Every tool on this robot bolts to one part, which turns with the last reducer's output. The tool side follows ISO 9409-1-80-6-M8: Ø100 spigot, Ø50 recess 6 mm deep, six M8 threads and an 8 mm dowel hole on an 80 mm circle. The reducer side is a Ø94 output with twelve M6 threads on a 66 mm circle and a 5 mm dowel at 41.5 mm radius, which stands out 5 mm, midway between two of the threads. The output stands 8 mm out of its case, and the tool face may lie up to 25 mm ahead of the output. With the tool off, old grease must be let out through the middle. Peak loads are 450 N·m of bending and 281 N·m of twist. Tools are changed often, in a splashed hall, and 500 robots are built a year.

Threads that are used at every tool change want strong steel, so the flange is turned from 42CrMo4, drilled, and blackened, which hardly changes the fits.

It is 18 mm thick, with a rim that reaches 4 mm over the Ø94 output and centres on it. The reducer's screws must go in from the tool side and vanish below the face: their counterbores are 8 mm deep and leave 10 mm of steel under the heads. Screws and tool threads crowd each other, at radii of 33 and 40 mm. Turning the twelve M6 by 15° against the M8 keeps 2.3 mm of steel between counterbore and thread. Under 450 N·m the most loaded M8 sees 4 × 450 / (6 × 0.08) = 3.8 kN, which is modest. An M16 thread through the middle takes the grease plug, and the reducer's dowel enters a slot pointing at the centre.

The part in build123d (millimetres):

```python
"""Tool flange. The tool face is z = 0 and looks toward +z; the face of the reducer's output lies at z = -18."""

import math
from collections import namedtuple
from build123d import *

EASY = 0.04
LEAD = 0.5  # lead-in chamfer
SLOT_PLAY = 1  # a dowel beside a pilot or another dowel stands in a slot that points at it, so that their distance may scatter
THREAD_PITCH = {3: 0.5, 4: 0.7, 5: 0.8, 6: 1, 8: 1.25, 10: 1.5, 12: 1.75, 16: 2}
CLEARANCE = {3: 3.4, 4: 4.5, 5: 5.5, 6: 6.6, 8: 9, 10: 11, 12: 13.5, 16: 17.5}
COUNTERBORE = {4: 8, 5: 10, 6: 11, 8: 14.5, 10: 18, 12: 20}
DRILL_POINT = 140
Cut = namedtuple("Cut", "kind side size top floor spots lead centre", defaults=([(0, 0)], 0, (0, 0)))
Turned = namedtuple("Turned", "outer inner ground", defaults=(None, ()))  # outlines (r, z) of a round piece, and what is ground besides its journals


def ring(radius, count, first=0, about=(0, 0)):
    return [polar(radius, first + 360 * k / count, about) for k in range(count)]


def polar(radius, angle, about=(0, 0)):
    return about[0] + radius * math.cos(math.radians(angle)), about[1] + radius * math.sin(math.radians(angle))


def stepped(start, *steps, inside=False):
    """The outline (r, z) through steps (diameter, up to z), with a lead-in on every outside corner."""
    way, points = (-1 if inside else 1), []
    for k, (d, end) in enumerate(steps):
        before, after = (min(LEAD, way * (d - steps[n][0]) / 4) if 0 <= n < len(steps) else LEAD for n in (k - 1, k + 1))
        points += [(d / 2 - way * before, start), (d / 2, start + before)] if before > 0 else [(d / 2, start)]
        points += [(d / 2, end - after), (d / 2 - way * after, end)] if after > 0 else [(d / 2, end)]
        start = end
    return points


def bored(start, *steps):
    return stepped(start, *steps, inside=True)


def screw_holes(side, d, top, seat, floor, spots):
    """Clearance holes for cap screws, counterbored or spot-faced down to seat."""
    return [Cut("spot", side, COUNTERBORE[d], top, seat, spots), Cut("drill", side, CLEARANCE[d], seat, floor, spots)]


Reducer = namedtuple("Reducer", "length body flange front back output bore case_screw case_spots output_screw output_spots pin case_pin output_pin cranks", defaults=((),))
TWIST_UNIT = Reducer(62, 113, 133, 17, 38, 94, 30, 5, ring(61.5, 16, 11.25), 6, ring(33, 12, 15), 5, [(61.5, 0)], [(0, -41.5)])
FLANGE_THICK = 18
FLANGE_D, FLANGE_SCREWS, FLANGE_DOWEL, FLANGE_RECESS = 100, ring(40, 6), [(0, 40)], 6  # ISO 9409-1-80-6-M8
FLANGE_BACK, FLANGE_PLUG = -FLANGE_THICK - 4, 16  # the wrist's grease leaves through the middle
TOOL_FLANGE = Turned(stepped(FLANGE_BACK, (FLANGE_D - EASY, 0)), bored(FLANGE_BACK, (TWIST_UNIT.output, -FLANGE_THICK), (FLANGE_PLUG - THREAD_PITCH[FLANGE_PLUG], -FLANGE_RECESS), (50, 0)))
TOOL_FLANGE_CUTS = [*screw_holes("+Z", 6, 0, -8, -FLANGE_THICK - 1, TWIST_UNIT.output_spots), Cut("tap", "+Z", 8, 0, -12, FLANGE_SCREWS), Cut("ream", "+Z", 8, 0, -9, FLANGE_DOWEL),
                    Cut("tap", "+Z", FLANGE_PLUG, -FLANGE_RECESS, FLANGE_BACK), Cut("slot", "-Z", TWIST_UNIT.pin, -FLANGE_THICK, 6 - FLANGE_THICK, TWIST_UNIT.output_pin)]


def facing(side, level, spot=(0, 0)):
    """The place at a spot and level whose z looks out toward side."""
    way, (u, v) = (1 if side[0] == "+" else -1), spot
    origin, x, z = {"X": ((level, u, v), (0, 1, 0), (way, 0, 0)), "Y": ((u, level, v), (1, 0, 0), (0, way, 0)), "Z": ((u, v, level), (1, 0, 0), (0, 0, way))}[side[1]]
    return Location(Plane(origin, x, z))


def spun(outline, radius=0):
    """A solid of revolution about z from a closed outline (r, z), its corners off the axis rounded."""
    with BuildPart() as solid:
        with BuildSketch(Plane.XZ) as profile:
            add(Face(Wire.make_polygon(outline)))
            if radius:
                fillet([v for v in profile.vertices() if v.X > 0.01], radius)
        revolve(axis=Axis.Z)
    return solid.part


def solid_of(outline, radius=0):
    return spun([(0, outline[0][1]), *outline, (0, outline[-1][1])], radius)


def turned(piece):
    return spun(piece.outer + piece.inner[::-1]) if piece.inner else solid_of(piece.outer)


def cutter(cut):
    """What one feature takes away, from z = 0 down."""
    deep, size = abs(cut.top - cut.floor), cut.size
    point = lambda d, z: [(d / 2, -z), (0, -z - d / 2 / math.tan(math.radians(DRILL_POINT / 2)))]
    if cut.kind in ("back", "recess", "spigot", "gland"):
        lead = [(size[0] / 2, -cut.lead)] if cut.lead else []
        return spun([(size[0] / 2 - cut.lead, 0), (size[1] / 2, 0), (size[1] / 2, -deep), (size[0] / 2, -deep), *lead])
    if isinstance(size, tuple):
        with BuildPart() as prism:
            with BuildSketch():
                if cut.kind in ("keyseat", "wall", "groove"):
                    SlotOverall(size[1], size[0], rotation=90)
                else:
                    RectangleRounded(*size, 10)
            extrude(amount=-deep)
        return prism.part
    if cut.kind == "tap":
        core = size - THREAD_PITCH[size]
        return spun([(0, 0), (size / 2, 0), (size / 2, -deep), (core / 2, -deep), *point(core, deep + 2 * THREAD_PITCH[size])])
    if cut.kind == "ream":
        return spun([(0, 0), (size / 2, 0), (size / 2, -deep), (size / 2 - 0.1, -deep), *point(size - 0.2, deep + 1)])
    if cut.kind == "slot":
        x, y, _ = (facing(cut.side, 0, *cut.spots).inverse() * facing(cut.side, 0, cut.centre)).position
        with BuildPart() as slot:
            with BuildSketch():
                SlotCenterToCenter(SLOT_PLAY, size, rotation=math.degrees(math.atan2(y, x)))
            extrude(amount=-deep)
            add(spun([(0, 0), (size / 2 - 0.1, 0), *point(size - 0.2, deep + 1)]))
        return slot.part
    if cut.kind == "drill":
        return spun([(0, 0), (size / 2, 0), *point(size, deep)])
    if cut.kind == "sink":
        return spun([(0, 0), (size / 2, 0), (0, -size / 2)])
    return solid_of([(size / 2 + cut.lead, 0), *([(size / 2, -cut.lead)] if cut.lead else []), (size / 2, -deep)])


def machine(cuts):
    """Cuts the features from the piece that is being built."""
    for side in dict.fromkeys(cut.side for cut in cuts):
        add([facing(side, cut.top, spot) * tool for cut in cuts if cut.side == side for tool in [cutter(cut)] for spot in cut.spots], mode=Mode.SUBTRACT)


blank = turned(TOOL_FLANGE)
cuts = TOOL_FLANGE_CUTS
room = None

with BuildPart() as piece:
    add(blank)
    if room:
        add(room, mode=Mode.SUBTRACT)
    machine(cuts)

result = piece.part
```
